- Carrying lever of a hand-held earthing clamp. Datum: outer face of its back, x = 0 under the pivot, jaws toward −x.
- Pivot 26 mm above: a pin, 8 mm through one ear, with a 5 mm tail riveted against the other.
- A second lever's ears, 33.2 mm over their outer faces, swing between this lever's ears; leave 0.4 mm a side.
- A fixed M8 screw crosses the back at x = −24.9, leaning 10° toward the jaws on its way in. Nuts 13 mm across flats clamp it from both sides. Pull 1,700 N; bending there 30 Nm.
- Jaw insert, 33.2 mm wide, on an M3 screw at x = −51.
- An 8.5 mm cable starts outside, from a 13 mm wide lug under the nuts, and is strapped inside at x = 28 by M3 screws at y = ±10.25. All M3 heads must lie flush.
- Hand force up to 150 N at x = 99.
- Rain, solvents. 6,000 a year.

The 30 Nm beside the screw decides the section. Flat 38 × 2 mm strip has a modulus of 25 mm³ and would see 1,200 MPa; a channel with walls about 10 mm high has some 90 mm³ and sees about 330 MPa, with more round the nuts. That still bends soft 304, so the lever is 420 stainless, stamped soft and hardened to 48 HRC.

Inside, 33.2 mm of ears plus 0.4 mm a side gives 34 mm, so the channel is 38 mm wide. The bends have a 3 mm inside radius, 1.5 thicknesses, as 420 needs.

A round pad is pressed into the back at 10°, so both nuts bear flat. Behind it a 37 × 14 mm window lets the lug pass flat and the cable climb inside. Its corners are rounded to 6 mm.

One ear has an 8.2 mm hole and the other 5.2 mm, so the pin's shoulder bears round the small one. They are pierced after forming, to lie in line. The three M3 holes are countersunk from outside.

The model, in CadQuery:

```python
"""Lower lever."""

from math import cos, pi, radians, sin, tan
import cadquery as cq

SHEET, BEND_R, WIDTH = 2, 3, 38  # 420 strip bends at 1.5 thicknesses; 34 mm inside for the second lever's ears
SLOPE = 10  # of each back to the middle plane, jaws shut
JAW, HANDLE = 70.5, 99
PIVOT_H, EAR_R, EAR_FLANK = 26, 14.5, 74
NOSE_H, THROAT_H, GRIP_H, TAIL_H = 6, 11, 12.8, 6.8  # heights of the wall
THROAT_R, GRIP_R, TAIL_R = 11, 16, 20
TAIL_TAPER, TAIL_RUNOUT = 13, 7  # lengths from the tip
PIVOT_HOLE, TAIL_HOLE = 8.2, 5.2  # the rivet's shoulder bears round the small hole of the far lower ear
PAD_R, PAD_SKIRT = 10, 6  # a round pad, pressed into the lower back, lies square to the spindle for its nuts
WINDOW_FROM, WINDOW_TO, WINDOW_W, WINDOW_R = -16, 21, 14, 6  # the cable's way into the channel; the lug passes it flat
FOLD = SHEET + BEND_R
INSERT_SCREW = -51
M3_HOLE = 3.4
SINK_D = 6
M8_HOLE = 8.4
SPINDLE_X = -29
SADDLE_X = 28
SADDLE_SCREWS = 20.5
TAN = tan(radians(SLOPE))


def spindle_height(over):
    """How far from the middle plane the spindle's axis is that much over a back."""
    slope = radians(SLOPE)
    return (PIVOT_H + over + SPINDLE_X * sin(slope)) / cos(slope)


BACK_W = WIDTH - 2 * FOLD  # the flat between the bends
PAD_IN_LEVER = (
    cq.Location((0, 0, PIVOT_H))
    * cq.Location((0, 0, 0), (0, 1, 0), -SLOPE)
    * cq.Location((SPINDLE_X, 0, PAD_R * TAN - spindle_height(0)))
)  # its outer face, which runs out into the back at the front
SADDLE_HOLES = [(SADDLE_X, side * SADDLE_SCREWS / 2) for side in (1, -1)]
SUNK_HOLES = [(INSERT_SCREW, 0), *SADDLE_HOLES]


def side_wall():
    """A lever's side wall, from the end of its bend up."""
    slant = tan(radians(EAR_FLANK))
    apex = PIVOT_H + EAR_R / cos(radians(EAR_FLANK))
    corners = [
        ((THROAT_H - apex) / slant, THROAT_H, THROAT_R),
        (0, apex, EAR_R),
        ((apex - GRIP_H) / slant, GRIP_H, GRIP_R),
        (HANDLE - TAIL_TAPER, TAIL_H, TAIL_R),
    ]
    wall = (
        cq.Workplane("XZ", origin=(0, WIDTH / 2, 0))
        .polyline([(HANDLE - TAIL_RUNOUT, FOLD), *[c[:2] for c in corners[::-1]], (-JAW, NOSE_H), (-JAW, FOLD)])
        .close()
        .extrude(SHEET)
    )
    for x, z, radius in corners:
        corner = cq.selectors.NearestToPointSelector((x, (WIDTH - SHEET) / 2, z))
        wall = wall.edges(corner).fillet(radius)
    return wall


def trough():
    """Half of a back, with the bend at its side."""
    flat, diagonal = BACK_W / 2, sin(pi / 4)
    return (
        cq.Workplane("YZ", origin=(-JAW, 0, 0))
        .moveTo(0, 0)
        .lineTo(flat, 0)
        .threePointArc((flat + FOLD * diagonal, FOLD - FOLD * diagonal), (flat + FOLD, FOLD))
        .lineTo(flat + BEND_R, FOLD)
        .threePointArc((flat + BEND_R * diagonal, FOLD - BEND_R * diagonal), (flat, SHEET))
        .lineTo(0, SHEET)
        .close()
        .extrude(JAW + HANDLE)
    )


def pad(depth):
    """What lies under the pad's outer face, or under a face that deep in the sheet."""
    rim = PAD_R + depth * tan(pi / 8)
    dome = (
        cq.Workplane("XZ")
        .polyline([(0, depth - PAD_SKIRT), (rim + PAD_SKIRT, depth - PAD_SKIRT), (rim, depth), (0, depth)])
        .close()
        .revolve(360, (0, 0, 0), (0, 1, 0))
        .faces(">Z")
        .edges("%CIRCLE")
        .fillet(BEND_R + depth)
    )
    return cq.Workplane(obj=dome.val().moved(PAD_IN_LEVER))


def channel():
    """The back and two walls with ears."""
    half = trough().union(side_wall())
    # At the handle's tip the edge runs out through the bend, as trimmed after forming
    for plane, low, high in (("XZ", SHEET, FOLD), ("XY", BACK_W / 2, WIDTH / 2)):
        trim = (
            cq.Workplane(plane)
            .polyline([(HANDLE, low), (HANDLE, high), (HANDLE - TAIL_RUNOUT, high)])
            .close()
            .extrude(WIDTH, both=True)
        )
        half = half.cut(trim)
    return half.mirror("XZ", union=True)


above = cq.Workplane("XY", origin=(0, 0, SHEET / 2)).box(2 * JAW, WIDTH, PIVOT_H, centered=(True, True, False))
raised, recess = pad(SHEET).intersect(above), pad(0)
spindle_hole = cq.Workplane(cq.Plane(PAD_IN_LEVER)).circle(M8_HOLE / 2).extrude(PIVOT_H, both=True)
window = (
    cq.Workplane("XY", origin=((WINDOW_FROM + WINDOW_TO) / 2, 0, 0))
    .box(WINDOW_TO - WINDOW_FROM, WINDOW_W, PIVOT_H, centered=(True, True, False))
    .edges("|Z")
    .fillet(WINDOW_R)
)
lever = channel().union(raised).cut(recess).cut(spindle_hole).cut(window)
for hole, length in ((PIVOT_HOLE, WIDTH), (TAIL_HOLE, -WIDTH)):
    lever = lever.cut(cq.Workplane("XZ", origin=(0, 0, PIVOT_H)).circle(hole / 2).extrude(length))

underside = cq.Workplane(cq.Plane((0, 0, 0), (1, 0, 0), (0, 0, -1)))
result = lever.copyWorkplane(underside).pushPoints(SUNK_HOLES).cskHole(M3_HOLE, SINK_D, 90)
```
